Design the wheel-side half of a small gearbox for a toy-sized robot; 40,000 a year, greased, indoors. Datum: the output axis and the seam plane; x runs toward the motor, z toward the wheel, in mm.

- Output shaft: 5.4 diameter, turning at 200 rpm, pressing with up to 30 N.
- Gears reach z = 7.85, 9.3 round the output axis and x = 19.8.
- A fixed 2 mm gear pin at x = 11.25 ends at z = 10.
- Motor: 20 diameter, 15 over flats, centred on the seam; its front face is at x = 25, with a 6 mm nose.
- Other half: pegs 1.6 x 2 at (-8.7, ±8.7), and holes for two 2 x 14 tapping screws at (22.4, ±5), 7.6 deep.
- Two M3 bolts pass at (20.5, ±8.75).
- A strap round the motor hooks on at x = 31 to 34; its window is 3.6 wide.
- The wheel's hub, 10 in diameter, turns from z = 11 outward, and its rim from z = 12.7.

A closed shape with bearings, sockets and a motor seat, 40,000 times a year, is a moulding. ABS holds its size well, and the slow shaft can run in it directly with grease.

The face is 9.4 mm from the seam and the gear room 8 mm deep, which leaves a 1.4 mm wall. The shaft's 5.6 mm bore in that wall carries 30 N / (5.4 x 1.4) = 4 MPa.

The gear pin ends beyond the wall, so a closed boss stands out to 11.3 mm and holds its last 2 mm. It stands about 4 mm to the side of the wheel's hub.

A neck locates the first 11 mm of the motor, whose face seats on a cross wall. A lug 3 mm wide and 0.8 mm high on the neck catches the strap.

Screw heads sink into counterbores 7.6 mm above the seam, which leaves 6.4 mm of screw in the other half. Walls have 0.6 degrees of draft. A small pierced tab stands on the nose.

The part in FreeCAD (millimetres):

```python
"""Outer shell."""

import math

import FreeCAD as App
import Part
from FreeCAD import Vector

DRAFT = 0.6  # degrees, on moulded walls
CASE_NOSE, CASE_BACK, CASE_H, CASE_HALF, CASE_R = -11.2, 26, 22.5, 9.4, 4
CASE_WALL, ROOM_HALF, ROOM_BACK = 1.3, 8, 23.6
NECK_END, NECK_R, NECK_FLAT = 36, 11.15, 8.6
MOUNT_X, MOUNT_PITCH, MOUNT_HOLE = 20.5, 17.5, 3.1  # TT gearmotor mounting holes
CASE_SCREW_X, CASE_SCREW_Y, CASE_SCREW_SEAT = 22.4, 5, 7.6
PEG_AT, PEG_D = 8.7, 1.6
LUG_X, LUG_W, LUG_H = (31, 34), 3, 0.8
SHAFT_D = 5.4
SHAFT_PLAY = 0.2
PIN_D = 2
GEAR_PIN_L, PIN_END_ROOM = 18, 0.55  # shut in at both ends
FINE = (0.5, 20, 0.4)
FIRST_Z = (9, 36)
CENTRES = FINE[0] * sum(FIRST_Z) / 2
MOTOR_X = 25
MOTOR_D = 20
MOTOR_FLATS = 15
MOTOR_NOSE = (6, 1.6)
M2_HOLE = 2.2


def block(x, y, z):
    """A box between three pairs of limits."""
    return Part.makeBox(abs(x[1] - x[0]), abs(y[1] - y[0]), abs(z[1] - z[0]), Vector(min(x), min(y), min(z)))


def rod(d, z, at=((0, 0),), top=None):
    """Upright cylinders between two heights; cones if top is another diameter."""
    if top is None:
        return [Part.makeCylinder(d / 2, z[1] - z[0], Vector(x, y, z[0])) for x, y in at]
    return [Part.makeCone(d / 2, top / 2, z[1] - z[0], Vector(x, y, z[0])) for x, y in at]


def wedge(x, y, z, taper=DRAFT):
    """A drafted block: x and y hold at z[0], and it narrows toward z[1]."""
    wires = []
    for height in z:
        d = (height - z[0]) * math.tan(math.radians(taper))
        x0, x1, y0, y1 = x[0] + d, x[1] - d, y[0] + d, y[1] - d
        corners = [(x0, y0), (x1, y0), (x1, y1), (x0, y1), (x0, y0)]
        wires.append(Part.makePolygon([Vector(px, py, height) for px, py in corners]))
    return Part.makeLoft(wires, True, True)


def both(v):
    return (-v, v)


def flatted(d, flats, x=0):
    """A circle with two flats, facing along x."""
    r, f = d / 2, flats / 2
    w = math.sqrt(r**2 - f**2)
    a, b, c, e = Vector(x, w, -f), Vector(x, w, f), Vector(x, -w, f), Vector(x, -w, -f)
    return Part.Face(Part.Wire([
        Part.Arc(a, Vector(x, r, 0), b).toShape(),
        Part.LineSegment(b, c).toShape(),
        Part.Arc(c, Vector(x, -r, 0), e).toShape(),
        Part.LineSegment(e, a).toShape(),
    ]))


def case_outline(inset, back, z):
    """The case's outline at a height, drawn in by the draft."""
    d = z * math.tan(math.radians(DRAFT))
    x0, x1 = CASE_NOSE + inset + d, back - d
    h = CASE_H / 2 - inset - d
    r = CASE_R - inset - d
    m = r * (1 - math.sqrt(0.5))
    p = [Vector(x, y, z) for x, y in [(x1, -h), (x1, h), (x0 + r, h), (x0, h - r), (x0, r - h), (x0 + r, -h)]]
    return Part.Wire([
        Part.LineSegment(p[0], p[1]).toShape(),
        Part.LineSegment(p[1], p[2]).toShape(),
        Part.Arc(p[2], Vector(x0 + m, h - m, z), p[3]).toShape(),
        Part.LineSegment(p[3], p[4]).toShape(),
        Part.Arc(p[4], Vector(x0 + m, m - h, z), p[5]).toShape(),
        Part.LineSegment(p[5], p[0]).toShape(),
    ])


def case_block(inset, back, height, radius):
    """A drafted block on the case's outline, its top edges rounded except at the back."""
    body = Part.makeLoft([case_outline(inset, back, 0), case_outline(inset, back, height)], True, True)
    edges = [e for e in body.Edges if e.CenterOfMass.z > height - 0.01 and e.CenterOfMass.x < back - 1]
    return body.makeFillet(radius, edges)


def case_shell():
    """What the two shells share, with the seam at z = 0."""
    mounts = [(MOUNT_X, y) for y in both(MOUNT_PITCH / 2)]

    # the gears' room
    room = case_block(CASE_WALL, ROOM_BACK, ROOM_HALF, 0.4)
    room = room.cut(rod(5.2, (0, ROOM_HALF), mounts, top=5.4))
    room = room.cut(rod(5.6, (0, ROOM_HALF), [(CASE_SCREW_X, y) for y in both(CASE_SCREW_Y)], top=5.8))
    room = room.cut(rod(3.3, (0, ROOM_HALF), [(-PEG_AT, y) for y in both(PEG_AT)], top=3.5))
    for y in both(1):
        room = room.cut(block((MOUNT_X, ROOM_BACK + 1), (y * 6.5, y * CASE_H / 2), (0, ROOM_HALF)))
    room = room.removeSplitter()

    neck = flatted(2 * NECK_R, 2 * NECK_FLAT, CASE_BACK - 1).extrude(Vector(NECK_END, 0, 0))
    neck = neck.common(wedge((0, NECK_END), both(CASE_H), (0, CASE_HALF)))

    pocket = flatted(MOTOR_D + 0.2, MOTOR_FLATS + 0.1).extrude(Vector(2 * NECK_END, 0, 0))
    pocket = pocket.common(wedge((MOTOR_X, 2 * NECK_END), both(CASE_H), (0, CASE_HALF)))

    shell = case_block(0, CASE_BACK, CASE_HALF, 0.6)
    shell = shell.fuse(neck).removeSplitter()
    shell = shell.fuse(block((CASE_NOSE - 5, CASE_NOSE + 0.5), both(2.5), (0, 1.3))).removeSplitter()  # tab
    shell = shell.cut(rod(2.6, (0, 1.3), [(CASE_NOSE - 2.6, 0)]))
    lug = [
        (LUG_X[0], NECK_FLAT - 0.3),
        (LUG_X[1], NECK_FLAT - 0.3),
        (LUG_X[1], NECK_FLAT),
        (LUG_X[0] + 1, NECK_FLAT + LUG_H),
        (LUG_X[0], NECK_FLAT + LUG_H),
    ]
    lug = Part.Face(Part.makePolygon([Vector(x, -LUG_W / 2, z) for x, z in lug + lug[:1]]))
    shell = shell.fuse(lug.extrude(Vector(0, LUG_W, 0))).removeSplitter()
    shell = shell.cut(room)
    shell = shell.cut(pocket)
    shell = shell.cut(Part.makeCylinder(MOTOR_NOSE[0] / 2 + 0.05, 4, Vector(MOTOR_X - 2, 0, 0), Vector(1, 0, 0)))
    shell = shell.cut(rod(MOUNT_HOLE + 0.18, (0, CASE_HALF), mounts, top=MOUNT_HOLE))
    shell = shell.cut(rod(SHAFT_D + SHAFT_PLAY, (0, CASE_HALF)))
    return shell.removeSplitter()


screws = [(CASE_SCREW_X, y) for y in both(CASE_SCREW_Y)]
shell = case_shell()
boss = rod(4.4, (CASE_HALF, CASE_HALF + 1.9), [(CENTRES, 0)], top=4.1)[0]  # locating boss
boss = boss.makeFillet(0.8, [e for e in boss.Edges if e.CenterOfMass.z > CASE_HALF + 1.89])
shell = shell.fuse(boss).removeSplitter()
shell = shell.cut(rod(PIN_D + 0.05, (0, GEAR_PIN_L - ROOM_HALF + PIN_END_ROOM), [(CENTRES, 0)]))
shell = shell.cut(rod(PEG_D + 0.1, (0, 2.5), [(-PEG_AT, y) for y in both(PEG_AT)]))
shell = shell.cut(rod(M2_HOLE + 0.1, (0, CASE_SCREW_SEAT), screws, top=M2_HOLE - 0.05))
shell = shell.cut(rod(4, (CASE_SCREW_SEAT, CASE_HALF), screws))

result = shell.removeSplitter()
Part.show(result)
```
